- Carries the axle of a robot's driven wheel. Two in each robot, 200 a year.
- Datum: the face of the sliding carriage that it bolts to; z outward along the axle.
- Carriage: a recess 56 across and 2 deep, and four M5 threads on a 68 circle, at 45 degrees to the vertical. In the recess stand the heads of the gearbox's four M5 cap screws, on a 40 circle, 48.5 across in all and up to z 3.
- Bearings: two sealed 6004 (20 x 42 x 12), at z 10 to 22 and 28 to 40, both to be held endways. A spacer on the axle keeps their inner rings 6 apart.
- Axle: a head 26 across turns inside, below z 10. A spacer 26 across turns with it from z 40 to 46, where the wheel's web begins.
- A slot in a chassis plate, 84 wide, surrounds it at z 2 to 5.
- Load: at worst the whole robot on one wheel, 615 N at z 29.
- Dust and mopping water from shop floors.

Both bearings need one true bore, so this is a turned part, in 6061 for weight. The 42 mm bore is cut from one side against a lip at z 40. The outer bearing rests on the lip, and a circlip in a groove just below z 10 holds the inner one. The two rings are thus caught between them without a cover.

The load of 615 N at 29 mm is 18 N m at the flange, about 130 N in the most loaded M5 screw. An 8 mm flange is ample. It is 80 across, which leaves 2 mm on each side in the chassis slot. A spigot of 55.96 centres it in the carriage, so the screws don't have to.

The lip runs 0.5 mm clear of the turning spacer, as a gap seal in front of the bearing's own. It is relieved to 36 across so that it touches only the outer ring. The barrel's wall is 6 mm, and 4.75 at the groove.

CAD program (CadQuery, mm):

```python
"""Bearing housing. z runs outward from the face that bolts to the carriage."""

import cadquery as cq

CLEAR = {3: 3.4, 4: 4.5, 5: 5.5, 6: 6.6, 8: 9, 10: 10.5}
LEAD_IN = 0.5  # chamfer on bore, spigot and flange edge
BEARING_D = 42
BEARING_W = 12
SPACER_D = 26
SPACER_L = 6
BEARING_XS = [156, 156 + BEARING_W + SPACER_L]
LIP_X = BEARING_XS[1] + BEARING_W
CIRCLIP_D = 44.5
CIRCLIP_GROOVE = 1.85
HOUSING_D, HOUSING_FLANGE_D, HOUSING_FLANGE_T, HOUSING_PCD, HOUSING_LIP = 54, 80, 8, 68, 3.5
SPIGOT_D, SPIGOT_L, HEAD_ROOM_D, HEAD_ROOM_L, LIP_RELIEF_D = 56, 2, 50, 4.5, 36
CARRIAGE_X = 146

first, lip = BEARING_XS[0] - CARRIAGE_X, LIP_X - CARRIAGE_X
end, spigot, bore, groove = lip + HOUSING_LIP, 0.3 - SPIGOT_L, BEARING_D / 2, first - CIRCLIP_GROOVE
pilot, flange, barrel, seal = (SPIGOT_D - 0.04) / 2, HOUSING_FLANGE_D / 2, HOUSING_D / 2, SPACER_D / 2 + 0.5
housing = (
    cq.Workplane("XZ")
    .polyline([
        (HEAD_ROOM_D / 2, spigot), (pilot - LEAD_IN, spigot), (pilot, spigot + LEAD_IN), (pilot, 0), (flange, 0), (flange, HOUSING_FLANGE_T - LEAD_IN),
        (flange - LEAD_IN, HOUSING_FLANGE_T), (barrel, HOUSING_FLANGE_T), (barrel, end - 1), (barrel - 1, end), (seal, end), (seal, lip + 1),
        (LIP_RELIEF_D / 2, lip + 1), (LIP_RELIEF_D / 2, lip), (bore, lip), (bore, first), (CIRCLIP_D / 2, first), (CIRCLIP_D / 2, groove),
        (bore, groove), (bore, HEAD_ROOM_L + LEAD_IN), (bore + LEAD_IN, HEAD_ROOM_L), (HEAD_ROOM_D / 2, HEAD_ROOM_L),
    ])
    .close()
    .revolve(360, (0, 0, 0), (0, 1, 0))
    .copyWorkplane(cq.Workplane("XY", origin=(0, 0, HOUSING_FLANGE_T)))
    .polarArray(HOUSING_PCD / 2, 45, 360, 4)
    .hole(CLEAR[5])
)

result = housing
```
